- Sets the pressure on a welding wire: turned by hand, it squeezes a spring along a threaded stud.
- Datum: the spring's upper end at the middle setting, on the stud's axis.
- Stud: M6, pitch 1 mm.
- Spring: 10 mm outside, 1.4 mm wire, 10 N/mm; it pushes up against the knob with 50 N at the middle setting.
- Travel: 5 turns down, where the force is 100 N, and 12 turns up, by which it has come off the stud. The spring closes a turn or two below the 100 N setting.
- A housing's face lies 12 mm from the stud's axis; its top edge is 12 mm below the datum.
- Turned with gloves, often. Dry, dusty.
- 3,000 a year.

A plastic thread would wear under 100 N and frequent turning, so the knob holds a steel M6 nut. The nut is pressed into a hexagon 10.05 mm across flats, with a crush rib on each flat. M6 nuts measure 9.78 to 10 mm: a plain hexagon of 9.91 mm would grip only the larger ones, and the smallest would have 0.13 mm of play and could drop out once the knob is off the stud. The ribs are 0.2 mm high at the floor, which leaves 9.65 mm between opposite ribs, so they squeeze even the smallest nut by 0.13 mm. The largest clears the flats by 0.05 mm, which leaves the crushed ribs room. The ribs taper upward, to lead the nut in and to leave the mould. The spring pushes on a 3 mm floor right under the nut, so the plastic is only squeezed: 100 N on the spring's 38 mm² is 2.6 MPa. ABS is enough.

The knob is 25.6 mm across, with ten grooves for gloved fingers. Its radius is larger than the 12 mm to the housing, so it has to stay above the housing's edge. The skirt hangs only 3 mm below the spring's end. Five turns down it still clears the edge by 4 mm, and by 2 mm when the spring closes.

A ring-shaped hollow between nut boss and skirt keeps the walls thin and the moulding free of sinks. All hollows open up or down, so a plain two-part mould makes it.

The part in CadQuery (millimetres):

```python
"""Tension knob. The spring presses its floor against the nut."""

from math import cos, radians, tan
import cadquery as cq

MOULD_T = 3


def rod(d, z0, z1, draft):
    """Round along z, d across at z0; it narrows toward z1 by the draft."""
    height = z1 - z0
    return cq.Solid.makeCone(d / 2, d / 2 - height * tan(radians(draft)), height, cq.Vector(0, 0, z0))


def hexagon(flats, z0, z1, draft=0):
    height = z1 - z0
    corners = flats / cos(radians(30))
    base = cq.Workplane("XY", origin=(0, 0, z0)).polygon(6, corners)
    if not draft:
        return base.extrude(height)
    end_corners = (flats - 2 * height * tan(radians(draft))) / cos(radians(30))
    return base.workplane(offset=height).polygon(6, end_corners).loft(ruled=True)


def turned(*profile):
    """Revolves (diameter, z) points about z."""
    return (
        cq.Workplane("XZ")
        .polyline([(d / 2, z) for d, z in profile])
        .close()
        .revolve(360, (0, 0, 0), (0, 1, 0))
    )


flutes = cq.Workplane("XY").polarArray(13.4, 0, 360, 10).eachpoint(rod(3, -1, 15, draft=-1.5))
# One on each flat of the nut's seat, 0.2 high at the floor: they grip the smallest nut too
crush_ribs = cq.Workplane("XY").polarArray(5.325, 30, 360, 6).eachpoint(rod(1, MOULD_T, 7, draft=1))

knob = (
    turned((6.6, 0), (15.4, 0), (16, 11), (20, 11), (20.6, -3), (25.6, -3), (25, 12), (22, 14), (6.6, 14))
    .cut(flutes)
    .cut(hexagon(10.05, MOULD_T, 6).cut(crush_ribs))
    .cut(hexagon(10.2, 6, 14, -1))
)

result = knob
```
